Two suspension arms of an indoor robot, left and right, rock on one cross shaft under its chassis. 200 shafts a year.

Distances are from the shaft's middle, the same on both sides.
- Chassis blocks: 28 mm wide, centred at 143 mm, reamed 20 mm.
- A vertical M5 screw passes through each block at 150 mm and can also keep the shaft from turning.
- Arms: each runs on two dry composite bushes, 20 mm bore, in a carrier from 77 to 117 mm. The bushes' flanges are 1.5 mm thick and stand on the carrier's faces.
- The arms must not slide inward; a separate ring stops them outward.
- Motion: ±4°, slow, millions of small swings.
- Load: 650 N up from each arm. Its wheels stand 170 and 186 mm out, so the push acts about 178 mm out and also tilts the arm on its bushes.
- Splashes from floor cleaning.

Each arm's wheels push up 35 mm outside its chassis block, and the two bushes pass this on to the shaft as a push and a couple. Between the arms the shaft is bent by 650 N × 35 mm = 23 N·m. On a 20 mm section that is 29 MPa, which plain C45 carries with a wide margin.

The ends are ground to 19.96 mm, because dry bushes need a smooth running surface. The same diameter passes through the reamed blocks, so each end is one straight step, 314 mm over both ends.

Between the arms the shaft is 25 mm thick. The step forms a shoulder at 75.3 mm, 0.2 mm from the inner bush flange, and stops the arm from sliding inward without collars or clips.

Cross holes of 5.5 mm at 150 mm take the two M5 screws, which stop the shaft from turning. They lie inside the blocks, outside the most bent length. Blackening, kept oiled, gives light protection against splashes.

The model, in build123d:

```python
"""Pivot shaft. It lies along z with its middle at z = 0, and y is up."""

from build123d import *

SIDES = (1, -1)
CLEAR = {3: 3.4, 4: 4.5, 5: 5.5, 6: 6.6, 8: 9}  # ISO 273 medium
LEAD_IN = 0.5
RAIL_X = 150
DRIVE_X = 186
AXLE_END = -109
AXLE_FLAT_END = -69
ROCKER_X = DRIVE_X + AXLE_FLAT_END
BLOCK_W = AXLE_FLAT_END - AXLE_END
BUSH_BORE = 20
BUSH_WALL = 1.5
PIVOT_D = BUSH_BORE - 0.04
PIVOT_WAIST_D = 25
PIVOT_PLAY = 0.2
PIVOT_BLOCK = (28, 50, 56)
PIVOT_BLOCK_X = 143


def outline(points):
    """A polygon through (x, y) or (x, y, corner radius)."""
    with BuildSketch() as shape:
        with BuildLine():
            Polyline(*[p[:2] for p in points], close=True)
        make_face()
        for x, y, radius in (p for p in points if len(p) > 2 and p[2]):
            fillet(shape.vertices().sort_by_distance((x, y, 0))[0], radius)
    return shape.sketch


def turned(outside, inside=()):
    """A round piece about z from its outer and inner contours, each (diameter, z) with z rising."""
    inside = inside or [(0, outside[0][1]), (0, outside[-1][1])]
    points = [(d / 2, z) for d, z in (*outside, *inside[::-1])]
    with BuildPart() as piece:
        revolve(Plane.XZ * outline([p for k, p in enumerate(points) if p != points[k - 1]]), Axis.Z)
    return piece.part


def shaft(*steps):
    """The contour of steps (diameter, from z, to z), with a lead-in at each end."""
    points = [point for d, z0, z1 in steps for point in ((d, z0), (d, z1))]
    (d0, z0), (d1, z1) = points[0], points[-1]
    return [(d0 - 2 * LEAD_IN, z0), (d0, z0 + LEAD_IN), *points[1:-1], (d1, z1 - LEAD_IN), (d1 - 2 * LEAD_IN, z1)]


PIVOT_SHOULDER, PIVOT_END = ROCKER_X - BLOCK_W - BUSH_WALL - PIVOT_PLAY, PIVOT_BLOCK_X + PIVOT_BLOCK[0] / 2
PIVOT_OUTSIDE = shaft((PIVOT_D, -PIVOT_END, -PIVOT_SHOULDER), (PIVOT_WAIST_D, -PIVOT_SHOULDER, PIVOT_SHOULDER), (PIVOT_D, PIVOT_SHOULDER, PIVOT_END))
PIVOT_PINS = [(0, side * RAIL_X) for side in SIDES]  # the blocks' vertical M5 screws pass through the shaft and keep it still

with BuildPart() as pivot:
    add(turned(PIVOT_OUTSIDE))
    with Locations(Plane.XZ), Locations(*PIVOT_PINS):
        Hole(CLEAR[5] / 2)

result = pivot.part
```
